Two rollers guide a 60 mm rubber-jacketed tether as it is wound onto a reel. Please design the roller; one stands on each side of the tether.

Each turns on a fixed stainless pin of 19.9 mm. The pins stand 106 apart, and the tether needs a gap of 62 between the rollers. Along the pin there are 66 mm between the carrier plate and the retaining ring.

The tether runs at up to 470 mm/s and comes up wet and gritty. Normally it leans on a roller with less than 300 N, but if it catches, the guide's drive can press with 2.5 kN. Nobody will grease these. Yearly need: 120.

Without grease, and with water and grit about, the roller should be its own bearing. Acetal runs wet on stainless steel and is gentle to the rubber jacket. It is turned from bar.

Pins 106 apart and a gap of 62 leave 44 mm for the diameter. The bore is 20.2, a clearance of 0.3 on the pin, so that fine grit and a little swelling don't lock it. The wall is then about 12 mm.

At 65 long it covers the whole tether and keeps 0.5 of float at each end. Under the 2.5 kN push the bore sees 2500 / (19.9 × 65) = 1.9 MPa, which is low for acetal. The ends have 0.6 chamfers, so no sharp edge meets the jacket.

The model, in build123d:

```python
"""Fairlead roller."""

from build123d import *

GUIDE_ROLLER_D, GUIDE_ROLLER_L, ROLLER_PIN_D, ROLLER_FLOAT = 44, 65, 20, 0.5
CIRCLIPS = {20: (19, 1.2, 2.6), 25: (23.9, 1.2, 3), 50: (47, 2, 5.1)}  # DIN 471: groove, thickness, width
EDGE = 0.6  # lead-in chamfer of turned ends and mouths
ROLLER_GRIP = GUIDE_ROLLER_L + 2 * ROLLER_FLOAT
FAIRLEAD_ROLLER = dict(start=ROLLER_FLOAT, outside=[(GUIDE_ROLLER_D, ROLLER_GRIP - ROLLER_FLOAT)], inside=[(ROLLER_PIN_D + 0.2, ROLLER_GRIP - ROLLER_FLOAT)])
CUT = Mode.SUBTRACT


def revolved(*points):
    """A solid of revolution about z, from radius and height."""
    with BuildPart() as solid:
        with BuildSketch(Plane.XZ):
            with BuildLine():
                Polyline(*points, close=True)
            make_face()
        revolve(axis=Axis.Z)
    return solid.part


def stepped(start, steps, inside=False):
    """Radius and height along the steps of a turned piece; every outer corner has a lead-in where its step is high enough."""
    line, z, sign = [], start, -1 if inside else 1
    for k, (d, end) in enumerate(steps):
        r = d / 2
        lead = [d and (j not in range(len(steps)) or sign * (r - steps[j][0] / 2) > 2 * EDGE) for j in (k - 1, k + 1)]
        line += [(r - sign * EDGE, z), (r, z + EDGE)] if lead[0] else [(r, z)]
        line += [(r, end - EDGE), (r - sign * EDGE, end)] if lead[1] else [(r, end)]
        z = end
    return line


def clip_groove(d, face, side):
    """Diameter, start and end of the circlip groove beside a face."""
    groove, t = CIRCLIPS[d][:2]
    return (groove, *sorted((face, face + side * (t + 0.1))))


def turned(start, outside, inside=None, clip=None, waist=None, blend=0):
    bore = stepped(start, inside, True) if inside else [(0, start), (0, outside[-1][1])]
    with BuildPart() as piece:
        add(revolved(*stepped(start, outside), *bore[::-1]))
        for d, z0, z1 in filter(None, (clip and clip_groove(*clip), waist)):
            add(revolved((d / 2, z0), (d * 2, z0), (d * 2, z1), (d / 2, z1)), mode=CUT)
        if blend:  # from the waist into its flanges
            fillet(piece.edges().filter_by(GeomType.CIRCLE).filter_by(lambda edge: abs(2 * edge.radius - waist[0]) < 1e-3), blend)
    return piece.part


result = turned(**FAIRLEAD_ROLLER)
```
